In a transformer's low-voltage coil, the innermost pack of copper foil stops short of the coil's ends. A strip above and one below the foil fill out the pack and support it.

- Datum: the axis of the core limb inside the coil, at the coil's mid-height; y to the rear, z up.
- The pack is five turns, 7 mm thick in all. Its inside follows an oblong of radius 105 mm about y = −45 and y = 70, with a rear flat at y = 157 and corners rounded by 10. The flat is for the coil's two copper bars; the one that starts the foil lies against its inside.
- The foil's edges are at z = ±382.5, the coil's ends at z = ±417.5.
- Poured resin closes the coil beyond the strip and needs some of that height.
- Four support blocks press on each end of the coil with 4 kN each. At most half goes to the low-voltage coil and a third of that to this pack: 0.7 kN a block, over 24 × 6 mm.
- The foil's edge is live; the winding is tested at 3 kV.
- Class F coil, baked after winding.
- 1800 a year, six to a transformer.

The blocks' thrust has to reach the foil's thin edges without bending them over. The strip is polyester film and fleece, wound in beside the foil turn by turn, so each copper edge has a layer of insulation standing on it. The fleece has to be a class F grade that comes soaked with half-cured epoxy: baking cures this and makes the pack solid.

Its outline is that of the foil pack, 7 mm thick with the same rear flat. The pack then keeps one thickness to its ends, and the strip doesn't stand out into the air duct beside it.

Of the 35 mm between foil and coil end, the strip takes 25. The remaining 10 mm is left for resin, which closes the strip's layers against dust and damp. Together they keep the live edge 35 mm from the coil's end.

Right under a block's pad the pressure is at most 700 / (24 × 6) = 4.9 MPa, before the resin spreads it along the strip.

CAD program (FreeCAD, mm):

```python
"""Inner edge strip. Polyester film and fleece, wound in beside the foil; it carries the blocks' thrust into the turns.

Here z = 0 is the strip's own mid-height, which lies 395 above or below the coil's.
"""

import math

import FreeCAD as App
import Part
from FreeCAD import Vector

FRONT_C = -45
REAR_C = 70
COIL_H = 835
LV_R, LV_FLAT, LV_CORNER = 105, 157, 10  # inside the foil, with a flat for the bars; the gap to the HV winding sets about 6% impedance
LV_PACKS = {"Inner": (0, 7), "Middle": (15, 23), "Outer": (31, 39)}  # built out from the former
FOIL_H = 765
FOIL_MARGIN = (COIL_H - FOIL_H) / 2
SEAL_H = 10  # resin over the edge strips
EDGE_H = FOIL_MARGIN - SEAL_H


def arc(x, y, r, start, end):
    """An arc about (x, y), between two angles in radians."""
    points = [
        Vector(x + r * math.cos(a), y + r * math.sin(a), 0)
        for a in (start, (start + end) / 2, end)
    ]
    return Part.Arc(*points).toShape()


def flatted(r, back, corner):
    """An oblong with a flat at y = back, where the bars lie."""
    # the corner arcs touch both the flat and the rear arc
    corner_y = back - corner
    corner_x = math.sqrt((r - corner) ** 2 - (corner_y - REAR_C) ** 2)
    touch = math.atan2(corner_y - REAR_C, corner_x)
    outline = Part.Wire([
        Part.LineSegment(Vector(r, FRONT_C, 0), Vector(r, REAR_C, 0)).toShape(),
        arc(0, REAR_C, r, 0, touch),
        arc(corner_x, corner_y, corner, touch, math.pi / 2),
        Part.LineSegment(Vector(corner_x, back, 0), Vector(-corner_x, back, 0)).toShape(),
        arc(-corner_x, corner_y, corner, math.pi / 2, math.pi - touch),
        arc(0, REAR_C, r, math.pi - touch, math.pi),
        Part.LineSegment(Vector(-r, REAR_C, 0), Vector(-r, FRONT_C, 0)).toShape(),
        arc(0, FRONT_C, r, math.pi, 2 * math.pi),
    ])
    return Part.Face(outline)


def lv_outline(build):
    """The LV former, grown by the build wound on it."""
    return flatted(LV_R + build, LV_FLAT + build, LV_CORNER + build)


def ring(inside, outside, height):
    up = Vector(0, 0, height)
    coil = outside.extrude(up).cut(inside.extrude(up))
    return coil.translated(Vector(0, 0, -height / 2))


pack = "Inner"
height = EDGE_H

result = ring(*map(lv_outline, LV_PACKS[pack]), height)
Part.show(result)
```
